- Guides and holds the upright of a dock handle, which slides through it and lifts out.
- Upright: square aluminium tube, 50.5 to 51.1 mm as supplied, corners R6.35. It must slide freely with grit about, and have no play in either direction once clamped.
- Clamp: one 1/2-13 screw at mid-length, square to one side, pressing with 6.2 kN. Its threaded seat, 25.4 mm across, is joined outside that side and needs a flat at least 36 mm wide.
- Back: lies centred on a 6061-T6 plate, 177.8 mm high and 6.35 mm thick, a quarter turn from the screw. Keep 10 mm below the plate's top edge.
- May stand out up to 73 mm from the plate.
- Load at the upper end: 890 N level with 949 N m of bending, and up to 215 N m of twist.
- Wet, freezing conditions; 2,000 a year.

The clamp pushes one way only, so the bore has to turn that push into centring. Its far wall ends in two slopes at 25°, and the upright's round corners wedge into them. Such a bore calls for an extrusion; 6061-T6 also welds to the plate.

The bore is 51.56 mm, which leaves the largest upright 0.46 mm of play across the screw and 0.3 mm along it. Its corners are R5.6, tighter than the upright's R6.35, so those on the screw side stay clear.

A length of 152.4 mm brings the couple at the ends down to 949 / 0.1524 = 6.2 kN and stays 12.7 mm under the plate's edge. The wall is 4.7 mm, making 61 mm outside. With R9.5 corners each side keeps a 42 mm flat for the screw's seat. The side hole is tapped 1/2-13 together with that seat after welding. Then a broach pushed through the bore brings it to size and takes off the tap's burr, since extruding and welding together can shift the walls by more than the 0.3 mm of play. Both ends are open, so water drains.

The part in CadQuery (millimetres):

```python
"""Sleeve."""

from math import radians, tan
import cadquery as cq

INCH = 25.4
SLEEVE_BORE = 2.03 * INCH  # takes the post as extruded, 50.5 to 51.1, with 1.05 to 0.3 of play along the screw
SLEEVE_WALL = 0.185 * INCH
SLEEVE_W = SLEEVE_BORE + 2 * SLEEVE_WALL
SLEEVE_R = 3 / 8 * INCH
BORE_R = 7 / 32 * INCH  # under the post's least radius, so that the corners stay clear
VEE_W = 5.5  # of each slope
VEE_SLOPE = radians(25)  # from the far wall
SLEEVE_L = 6 * INCH
THREAD_D = INCH / 2

half = SLEEVE_BORE / 2
bore = (
    cq.Workplane("XY")
    .polyline(
        [
            (half, -half),
            (half, half),
            (VEE_W * tan(VEE_SLOPE) - half, half),
            (-half, half - VEE_W),
            (-half, VEE_W - half),
            (VEE_W * tan(VEE_SLOPE) - half, -half),
        ]
    )
    .close()
    .extrude(SLEEVE_L / 2, both=True)
    .edges("|Z")
    .fillet(BORE_R)
)
# tapped in line with the boss after welding
thread = (
    cq.Workplane("YZ", origin=(SLEEVE_W / 2, 0, 0))
    .circle(THREAD_D / 2)
    .extrude(-(SLEEVE_WALL + 1))
)
sleeve = (
    cq.Workplane("XY")
    .box(SLEEVE_W, SLEEVE_W, SLEEVE_L)
    .edges("|Z")
    .fillet(SLEEVE_R)
    .cut(bore)
    .cut(thread)
)

result = sleeve
```
